A cupboard door hangs on a beech bar, 18 mm thick and 380 mm high, that already holds its pivots; the rest of the door has to fill the opening from this bar to a divider 328 mm away, with a 3 mm gap at the divider, and look like the drawer front above it, a 42 mm frame with V-lines at its joints round a field sunk by 5 mm. The bar offers 6 mm dowels at mid-height and 120 mm above and below, 11.5 mm behind the front face. Counted from the free edge and the door's top, a steel strike plate is screwed to the rear at 30 and 9 mm; a knob with an M4 screw goes on the frame. Someone may push the open door against its stop with 100 N at the free edge, and 3,000 are needed a year.

A real frame and panel would mean four pieces beside the bar, and their joints. I rout the look into one 18 mm MDF board, 325 x 380 mm, and paint it. The field is sunk 5 mm with 45-degree sides, and V-lines 1 mm deep mark where stiles and rails would meet. Across the rails the joint with the beech bar falls in one of these lines, which hides it. For the 296 mm between them it runs along the field's sloping side, 1 mm below the front face, where only paint covers it and a hairline may show.

Behind the field 13 mm of board remains. The dowel holes lie in the middle of that, with 3.5 mm on each side. A push of 100 N at 325 mm bends the joint with 32.5 Nm. Even if only 13 mm counts over the full height, that is about 3 MPa, less than half of the 7 MPa or so that beech bears across the grain.

The rear stays flat, with a pilot hole for the strike. The knob's 4.5 mm hole is at mid-height, 22.5 mm from the free edge.

The part in OpenSCAD (millimetres):

```openscad
/*
Left door without its beech bar.

The origin is the middle of the whole door, bar included; x runs towards the free edge, y to the rear, z up.
*/

$fn = 96;
eps = 0.01;

WIDTH = 1524;
OVERHANG = 25;
BOARD = 18;  // square edges are sanded off by 0.4 before painting, and drawn sharp
MID = BOARD / 2;
CASE_X = WIDTH / 2 - OVERHANG;
POST_W = 45;
POST_X = CASE_X - POST_W;
BAY_X = 300;  // half the centre opening
DIVIDER_X = BAY_X + BOARD;
SIDE_BAY = POST_X - DIVIDER_X;
OPENING_H = 386;  // of the doors
GAP = 3;  // round each front
EASE = 1;  // the chamfer on its edges
FRAME = 42;
RECESS = 5;
FRONT_W = SIDE_BAY - 2 * GAP;
DOOR_H = OPENING_H - 2 * GAP;
DOOR_STILE = FRAME + EASE;  // of the panel doors, up to the V-line
STILE = 45;
KNOB_IN = STILE / 2;
SMALL_DOWEL_D = 6;
DOWEL_L = 30;
DOWEL_FACE = 12;  // the length in a board's face
DOOR_DOWEL_Z = [-120, 0, 120];
STRIKE_T = 1.5;
STRIKE_DROP = 9;
STRIKE_Z = DOOR_H / 2 - STRIKE_DROP;
PANEL_STRIKE_IN = 30;  // from the free edge
SCREW_CLEAR = 4.5;
STRIKE_SCREW = 12;

// Diameter and depth of a pilot hole.
function pilot_size(screw_d, reach) = [round(7 * screw_d) / 10, round(reach + 1)];

joint = DOOR_STILE - FRONT_W / 2;

// a sunk field with a bevel, and V-lines where stiles and rails would meet
module field() {
    w = FRONT_W - 2 * FRAME;
    h = DOOR_H - 2 * FRAME;
    translate([0, -MID - eps, 0])
        rotate([-90, 0, 0])
            linear_extrude(
                height = RECESS + eps,
                scale = [
                    (w - 2 * RECESS) / (w + 2 * eps),
                    (h - 2 * RECESS) / (h + 2 * eps)
                ]
            )
                square([w + 2 * eps, h + 2 * eps], center = true);
}

module v_lines() {
    for (s = [-1, 1])
        translate([s * (FRONT_W / 2 - FRAME - EASE), -MID, 0])
            cylinder(r = EASE, h = DOOR_H + 2 * eps, center = true, $fn = 4);
}

// chamfered round the outer face, except along the joint
module board() {
    w = FRONT_W / 2 - joint;
    hull() {
        translate([joint, -MID + EASE, -DOOR_H / 2])
            cube([w, BOARD - EASE, DOOR_H]);
        translate([joint, -MID, -DOOR_H / 2 + EASE])
            cube([w - EASE, BOARD, DOOR_H - 2 * EASE]);
    }
}

// a hole from the back of the door
module back_hole(x, z, d, depth) {
    translate([x, MID + eps, z])
        rotate([90, 0, 0])
            cylinder(d = d, h = depth + eps);
}

module door() {
    difference() {
        board();
        field();  // the outer face matches the drawer fronts
        v_lines();

        for (z = DOOR_DOWEL_Z)
            translate([joint - eps, RECESS / 2, z])
                rotate([0, 90, 0])
                    cylinder(d = SMALL_DOWEL_D, h = DOWEL_L - DOWEL_FACE + 1.5 + eps);

        back_hole(FRONT_W / 2 - KNOB_IN, 0, SCREW_CLEAR, BOARD + eps);

        pilot = pilot_size(3, STRIKE_SCREW - STRIKE_T);
        back_hole(FRONT_W / 2 - PANEL_STRIKE_IN, STRIKE_Z, pilot[0], pilot[1]);
    }
}

door();
```
